Hold down two batteries, 44 kg together, in a self-driving floor scrubber. A fitter must free them from the rear of the machine.

Measure from the batteries' rear face, x forward, and from the top of the frame pan, z up. The pair reaches to x 345 and z 238. Its live terminals stand at y ±125. M6 threads wait in the pan at x −21, y ±28. In front, a steel wall at x 347 to 349 has a slot 92 mm wide, from z 241 to 245. A sponge pad 6 mm thick goes between strap and batteries, and should be squeezed by a third.

Nothing else stops the batteries from sliding back: a ramp and braking push them with 80 N. Expect splashes. Yearly need: 200.

All tools have to come from the rear, so the front end simply hooks into the wall's slot, and two M6 screws hold the foot at the back.

The strap is one strip of S235, 3 mm thick and 90 mm wide, laser-cut, bent twice and powder coated. Its top lies at z 242 to 245, which leaves 4 mm for the 6 mm pad. The squeezed pad presses the strap up against the top of the slot, so it can't rattle. The front end reaches 12 mm past the wall.

The upright leg stands 2 mm behind the batteries and is their rear stop. With 80 N at mid-height, 120 mm over the foot, it sees 9.6 N m on 135 mm³, or 71 MPa. At 45 mm each side of the centre the strip stays well inside the terminals.

CAD program (build123d, mm):

```python
"""Battery strap. Here x = 0 lies 427 in front of the batteries' rear face; z = 0 is the top of the pan."""

from build123d import *

SIDES = (-1, 1)
CUT = Mode.SUBTRACT
BATTERY = (172, 330, 236)
BATTERY_X = (-341, -168)
TRAY_T, STRAP_T, STRAP_HALF, STRAP_GAP = 2, 3, 45, 4
STRAP_SCREWS = [(-448, s * 28) for s in SIDES]


def outline(*corners):
    """A sketch through corners (x, y) or (x, y, radius)."""
    with BuildSketch() as sketch:
        with BuildLine():
            Polyline(*[c[:2] for c in corners], close=True)
        make_face()
        for x, y, radius in (c for c in corners if len(c) > 2):
            fillet(sketch.vertices().sort_by_distance((x, y, 0))[0], radius)
    return sketch.sketch


def bend_radius(t):
    return 4 if t == 3 else t


def folded(t, *points):
    """The section of a bent sheet. One face runs through the points, and the metal lies to its left."""
    points = [complex(*p) for p in points]
    ways = [(b - a) / abs(b - a) for a, b in zip(points, points[1:])]
    near, far = [], []
    for p, a, b in zip(points, [ways[0], *ways], [*ways, ways[-1]]):
        q, turn = p + 1j * t * (a + b) / (1 + (b / a).real), (b / a).imag
        radii = [(), ()] if abs(turn) < 1e-9 else [(bend_radius(t) + t,), (bend_radius(t),)][:: 1 if turn > 0 else -1]
        near.append((p.real, p.imag, *radii[0]))
        far.append((q.real, q.imag, *radii[1]))
    return outline(*near, *far[::-1])


def holes(d, points, z0=-300, z1=300):
    """Holes along z."""
    add([Solid.make_cylinder(d / 2, z1 - z0, Plane((x, y, z0))) for x, y in points], mode=CUT)


STRAP_Z = TRAY_T + BATTERY[2] + STRAP_GAP

tail, front = BATTERY_X[0] - BATTERY[0] / 2 - 2, BATTERY_X[1] + BATTERY[0] / 2 + 16
with BuildPart() as p:
    extrude(Plane.XZ * folded(STRAP_T, (tail - 32, 0), (tail, 0), (tail, STRAP_Z), (front, STRAP_Z)), STRAP_HALF, both=True)
    holes(6.6, STRAP_SCREWS)

result = p.part
```
